Design the cap that closes the outer side of a reducer in the robot's wrist and keeps its oil in.

Zero is the outer face of the reducer's flange, on the reducer's axis. The flange is 236 mm across. A round body of 190 mm projects 19 mm from it, and an O-ring with a 2 mm cord lies in the corner between them. The reducer's gears, which turn within a circle of 160 mm, stand out to 30 mm. The flange has 24 holes for M10 on a 214 mm circle, the first at 7.5 degrees. Use every second one. The same twelve screws, of class 10.9 with 16 mm heads, clamp the reducer to the head behind it. They must hold 3,000 Nm by friction, so the cap lies in that joint.

The cap rides at the end of the arm, where each kilogram costs payload. It meets dust, coolant and the odd knock. 400 a year.

The cap is clamped under loaded screws, yet should be light. 3,000 Nm over twelve screws at 107 mm radius, with a friction of 0.15, needs about 15.6 kN in each. Under a 16 mm head round an 11 mm hole that presses with about 150 MPa, which 6061-T6 stands. It would not stand a 10.9 screw tightened in full: about 43 kN presses with 400 MPa, and the alloy yields at about 275. So the screws are tightened to 22 kN only, with about 37 Nm at a friction of 0.12. A scatter of 20% then leaves at least 17.6 kN for the joint and at most 250 MPa under the heads. Plastic would creep and let the joint go loose.

The shape is round, so it is turned and hollowed from a sawn slice. The flange is 236 mm across and 8 mm thick. The wall is 197 mm across outside, 3.5 mm thick, and just clears the screw heads by 0.5 mm.

Inside, the 190 mm bore is 32 mm deep, which leaves 2 mm over the reducer's gears. The end is 7 mm thick against knocks, with a bevelled rim. Under the bevel the corner thins to 2.5 mm, but it lies 15 mm outside the gears, so a dent there does not reach them. A 2.7 mm chamfer at the mouth squeezes the O-ring into its corner.

The model, in build123d:

```python
"""Round cover."""

import math
from collections import namedtuple
from build123d import *

CRUSH = 2.7
CLEAR = {3: 3.4, 4: 4.5, 5: 5.5, 6: 6.6, 8: 9, 10: 11, 12: 13.5, 16: 17.5, 20: 22, 24: 25}
Reducer = namedtuple("Reducer", "name flange body output bore length rim bolts taps posts dowel pins cranks module teeth kg peak inputs", defaults=[None])
RW = Reducer("Wrist reducer", 236, 190, 168, 54, 80, (30, 50), (24, 214, 10), (12, 146, 10), None, 62, 60, 48, 1, (48, 48), 14, 3000, ("61809", "61809", 5))
CAP_FLANGE = 8


def polar(radius, angle, centre=(0, 0)):
    return centre[0] + radius * math.cos(math.radians(angle)), centre[1] + radius * math.sin(math.radians(angle))


def ring(pattern, centre=(0, 0), phase=0.5):
    """Points of a bolt circle (count, circle, ...), the first one phase of a step from the first axis."""
    count, circle = pattern[:2]
    return [polar(circle / 2, 360 * (k + phase) / count, centre) for k in range(count)]


def spot(way, level, at=(0, 0)):
    """A place on the face that looks along way; at holds the other two coordinates."""
    axis, origin, normal = "XYZ".index(way[1]), list(at), [0, 0, 0]
    origin.insert(axis, level)
    normal[axis] = 1 if way[0] == "+" else -1
    return Plane(origin, x_dir=(0, 1, 0) if axis == 0 else (1, 0, 0), z_dir=normal).location


def spots(way, level, points=((0, 0),)):
    return [spot(way, level, at) for at in points]


def outline(points):
    """A face through (x, y) or (x, y, corner radius)."""
    face = Face(Wire.make_polygon([p[:2] for p in points]))
    for x, y, radius in (p for p in points if len(p) == 3):
        face = face.fillet_2d(radius, [face.vertices().sort_by_distance((x, y, 0))[0]])
    return face if face.normal_at().Z > 0 else -face


def spun(points, at=Location(), mode=Mode.ADD):
    """A profile (r, z) revolved about the z of at."""
    revolve(at * (Plane.XZ * outline(points)), Axis(at), mode=mode)


def sunk(places, profile):
    tool = Solid.revolve(Plane.XZ * outline(profile), 360, Axis.Z)
    add([at * tool for at in places], mode=Mode.SUBTRACT)


def drilled(places, d, depth):
    sunk(places, [(0, 0), (d / 2, 0), (d / 2, -depth), (0, -depth - 0.3 * d)])


WRIST_BOLTS = ring(RW.bolts)


def round_cover_profile():
    """Outside from the flange up, then inside from the mouth in."""
    wall, top = RW.body / 2 + 3.5, RW.length - RW.rim[1] + 2
    outside = [(RW.flange / 2, 0), (RW.flange / 2, CAP_FLANGE - 2), (RW.flange / 2 - 2, CAP_FLANGE), (wall, CAP_FLANGE), (wall, top + 1), (wall - 12, top + 7), (0, top + 7)]
    return outside, [(RW.body / 2 + CRUSH, 0), (RW.body / 2, CRUSH), (RW.body / 2, top), (0, top)]


outside, inside = round_cover_profile()
with BuildPart() as cover:
    spun(outside + inside[::-1])
    drilled(spots("-Z", 0, WRIST_BOLTS[::2]), CLEAR[10], CAP_FLANGE + 1)

result = cover.part
```
